Each rotor of a small indoor quadcopter needs a guard that also carries its motor. The craft lands on these guards. Datum: the rotor axis and the mounting plate's face, z = 0, with the air blowing toward +z. Sizes in mm.

1. Plate: three 1.4 holes, 19.5 from the axis, at 0 and ±62° from the line to the craft's centre. Each has a counterbore 2.7 wide and 0.5 deep on the guard's side. The plate is 1.5 thick and cut away to 21.2 from the axis, save for a lobe of 2.2 radius round each hole.
2. Motor: four M2 threads, 2 deep, on a 9 circle; bell 13.6 across; propeller seat 9.8 from the foot. Its windings need air.
3. Propeller: 40 across, hub 5 long, pressed on while a tool backs the shaft from behind. Hub and blades stay inside the guard.
4. The next rotor axis is 53 away.
5. Loads: 1.2 N thrust, 8.3 mN m torque, and a 0.93 J fall onto one guard, down to -10 °C.
6. 12,000 a year; one design fits all four corners.

At 12,000 a year a mould pays, and an impact copolymer of PP stays tough in frost. The screw points lie the same way about the line to the craft's centre at every corner, so one part, turned to suit, fits all four.

A motor foot at plate level would put the hub's end at 14.8 mm. Five arched spokes therefore set the seat back to z = -6.8 mm; the hub ends at 8.0 mm, inside a ring 8.4 mm high. The bore is 41.4 mm at its narrowest and widens toward the rim, which gives draft and about 1 mm of tip gap.

Each lug is 2 mm thick, with a 0.5 mm spigot that locates it and lengthens the thread of a 1.2 mm forming screw to 2.5 mm. The seat is 1.2 mm thick, spot-faced to 1.0 mm, so M2 x 3 screws fill the motor's threads without passing them. Its 3.6 mm bore admits the backing tool, and slots around it let air to the windings.

CAD program (build123d, mm):

```python
"""Duct. Guard ring, five arched spokes, motor seat and three lugs, in one shot."""

import math
from build123d import *

M2_CLEAR = 2.2
RING_H = 8.4  # the craft stands on the rims, which keep the hubs off the ground
RING_FOOT = (20.8, 21.8)  # inner and outer radius on the plate
RING_THROAT = (20.7, 1.6)  # radius, height
RING_RIM = (21.4, 22.4)
SPOKES, SPOKE_W, SPOKE_BLEND = 5, 1.3, 1.8
SEAT_R, SEAT_T, SEAT_TOP = 7.2, 1.2, -6.8
SPOKE_BACK = [(6.9, SEAT_TOP), (13, -0.9), (21.3, 2.6)]  # radius, height
SPOKE_BELLY = [(SEAT_R, SEAT_TOP - SEAT_T), (13.7, -2.4), (21.3, 1)]
NOTCH_W, NOTCH_H = 4.8, 1
SEAT_BORE = 3.6
SPOT_FACE_D, SPOT_FACE = 3.8, 0.2  # under the motor screws' heads
SEAT_VENT = (4.7, 2.4, 1.5)  # radius, length, width
LUG_CIRCLE, LUG_SPREAD, LUG_R, LUG_T, LUG_PILOT = 19.5, 62, 2.2, 2, 0.9
SPIGOT_D = 2.4
SPIGOT_H = 0.5
LUG_BLEND = 0.5
LUG_FLARE = 12  # degrees of the ring to each side
LUG_ANGLES = (-LUG_SPREAD, 0, LUG_SPREAD)
MOTOR_PCD = 9


def polar(radius, angle):
    return radius * math.cos(math.radians(angle)), radius * math.sin(math.radians(angle))


buried = RING_FOOT[0] + 0.05  # where spokes and lugs run into the ring
with BuildPart() as duct:
    # spokes and seat: a bowl, opened between the spokes
    with BuildSketch(Plane.XZ):
        with BuildLine():
            ThreePointArc(*SPOKE_BACK)
            ThreePointArc(*SPOKE_BELLY)
            Line(SPOKE_BACK[-1], SPOKE_BELLY[-1])
            Polyline(SPOKE_BACK[0], (0, SEAT_TOP), (0, SEAT_TOP - SEAT_T), SPOKE_BELLY[0])
        make_face()
    revolve(axis=Axis.Z)
    with BuildSketch(Plane.XY.offset(SEAT_TOP - SEAT_T)) as windows:
        Circle(buried)
        Circle(SEAT_R + 0.1, mode=Mode.SUBTRACT)
        with PolarLocations(0, SPOKES, 180):
            Rectangle(RING_RIM[1], SPOKE_W, align=(Align.MIN, Align.CENTER), mode=Mode.SUBTRACT)
        fillet(windows.vertices(), SPOKE_BLEND)
    extrude(amount=2 * RING_H, mode=Mode.SUBTRACT)
    # ring, with its inlet lip toward the plate
    with BuildSketch(Plane.XZ):
        with BuildLine():
            TangentArc(RING_THROAT, (RING_FOOT[0], 0), tangent=(0, -1))
            Polyline((RING_FOOT[0], 0), (RING_FOOT[1], 0), (RING_RIM[1], RING_H), (RING_RIM[0], RING_H), RING_THROAT)
        make_face()
    revolve(axis=Axis.Z)
    # a notch in the ring's foot under each spoke
    for k in range(SPOKES):
        angle = 180 + k * 360 / SPOKES
        with BuildSketch(Plane(polar(RING_THROAT[0] - 0.5, angle), x_dir=polar(1, angle + 90), z_dir=polar(1, angle))) as notch:
            Trapezoid(NOTCH_W, NOTCH_H, 45, align=(Align.CENTER, Align.MIN))
            fillet(notch.vertices().group_by(Axis.Y)[-1], 1)
        extrude(amount=3, mode=Mode.SUBTRACT)
    # lugs
    for angle in LUG_ANGLES:
        with BuildSketch(Plane.XY.rotated((0, 0, angle))):
            with BuildLine():
                nose = CenterArc((LUG_CIRCLE, 0), LUG_R, 110, 140)
                left = TangentArc(nose @ 0, polar(buried, LUG_FLARE), tangent=-(nose % 0))
                right = TangentArc(nose @ 1, polar(buried, -LUG_FLARE), tangent=nose % 1)
                ThreePointArc(left @ 1, (buried + 0.5, 0), right @ 1)
            make_face()
        extrude(amount=LUG_T, dir=(0, 0, 1))
    fillet([edge for edge in duct.edges().filter_by_position(Axis.Z, LUG_T - 0.01, LUG_T + 0.01) if all(math.hypot((edge @ t).X, (edge @ t).Y) > RING_THROAT[0] for t in (0, 0.5, 1))], LUG_BLEND)
    with BuildSketch(), Locations(*[polar(LUG_CIRCLE, a) for a in LUG_ANGLES]):
        Circle(SPIGOT_D / 2)
    extrude(amount=-SPIGOT_H)
    with Locations(*[(*polar(LUG_CIRCLE, a), LUG_T) for a in LUG_ANGLES]):
        Hole(LUG_PILOT / 2, LUG_T + SPIGOT_H)
    # motor pattern
    with BuildSketch(Plane.XY.offset(SEAT_TOP)):
        Circle(SEAT_BORE / 2)
        with PolarLocations(MOTOR_PCD / 2, 4, 45):
            Circle(M2_CLEAR / 2)
        with PolarLocations(SEAT_VENT[0], 4):
            SlotOverall(*SEAT_VENT[1:])
    extrude(amount=-SEAT_T, mode=Mode.SUBTRACT)
    with BuildSketch(Plane.XY.offset(SEAT_TOP - SEAT_T)), PolarLocations(MOTOR_PCD / 2, 4, 45):
        Circle(SPOT_FACE_D / 2)
    extrude(amount=SPOT_FACE, mode=Mode.SUBTRACT)

result = duct.part
```
